Please design the fixed axle for a road roller in a tracked robot. It spans two frame plates whose inner faces are 88 mm apart, each 9.5 thick with an 11 mm hole for an M10 × 25 bolt. The roller turns on two bronze bushes of 20 mm bore, which lose about 0.05 when pressed in. From the roller's middle they reach from 12 to 30 on either side, and their inner ends can take thrust. They sit in a 25 mm bore, and the axle has to go in through that bore before the second bush. Lip seals for a 20 mm shaft run at 33 to 41 from the middle. When the robot crests a ridge, one roller of each track carries half of its 410 kg. It works in sludge, greased for life between the seals. Yearly need: 96.

Half the robot's weight is 2.0 kN, or 1.0 kN at each bush. The bushes' middles lie 23 mm inside the frame plates, so the axle bends with 23 N m. On a 19.9 mm bar that is 30 MPa, and plain 304 is enough.

I turn it from bar against a tailstock. The diameter of 19.9 leaves 0.1 mm in the bush as made and about half of that once the bush is pressed in. A collar in the middle, 24 mm across and 23.6 long, takes the side thrust between the bushes with 0.2 mm of play at each end. At 24 it still passes through the roller's 25 mm bore.

The axle is 88 mm long and fills the gap, so the bolts clamp the plates against its ends and it cannot turn. Each end is tapped M10, 18 deep; the bolt uses 15.5 of that. The ends have 1 mm chamfers to lead in the seals.

The model, in FreeCAD:

```python
"""Roller axle."""

import FreeCAD as App
import Part
from FreeCAD import Vector

PITCH = {6: 1, 8: 1.25, 10: 1.5, 12: 1.75}
FRAME_HALF = 44
ROLLER_PIN = 20
BUSH_SEAT = 25
ROLLER_BUSH_AT = 30
ROLLER_BUSH_L = 18
PIN_PLAY = 0.1  # half of it goes when the bush is pressed in


def tapped_hole(d, depth):
    core, drilled = d - PITCH[d], depth + 3 * PITCH[d]
    down = Vector(0, 0, -1)
    thread = Part.makeCylinder(d / 2, depth, Vector(0, 0, 0), down)
    drill = Part.makeCylinder(core / 2, drilled, Vector(0, 0, 0), down)
    tip = Part.makeCone(core / 2, 0, 0.3 * core, Vector(0, 0, -drilled), down)
    return thread.multiFuse([drill, tip]).removeSplitter()


def tap(part, d, depth, *places):
    """Blind tapped holes in the part, each down the z of its place."""
    hole = tapped_hole(d, depth)
    return part.cut([hole.transformed(place.toMatrix()) for place in places])


FLIP = App.Rotation(Vector(1, 0, 0), 180)

d, collar, half = ROLLER_PIN - PIN_PLAY, BUSH_SEAT - 1, ROLLER_BUSH_AT - ROLLER_BUSH_L - 0.2  # the collar takes the thrust between the bushes
pin = Part.makeCylinder(d / 2, 2 * FRAME_HALF, Vector(0, 0, -FRAME_HALF))
pin = pin.makeChamfer(1, [e for e in pin.Edges if isinstance(e.Curve, Part.Circle)])
part = pin.fuse(Part.makeCylinder(collar / 2, 2 * half, Vector(0, 0, -half))).removeSplitter()
part = tap(
    part, 10, 18,
    App.Placement(Vector(0, 0, FRAME_HALF), App.Rotation()),
    App.Placement(Vector(0, 0, -FRAME_HALF), FLIP),
)

result = part
Part.show(result)
```
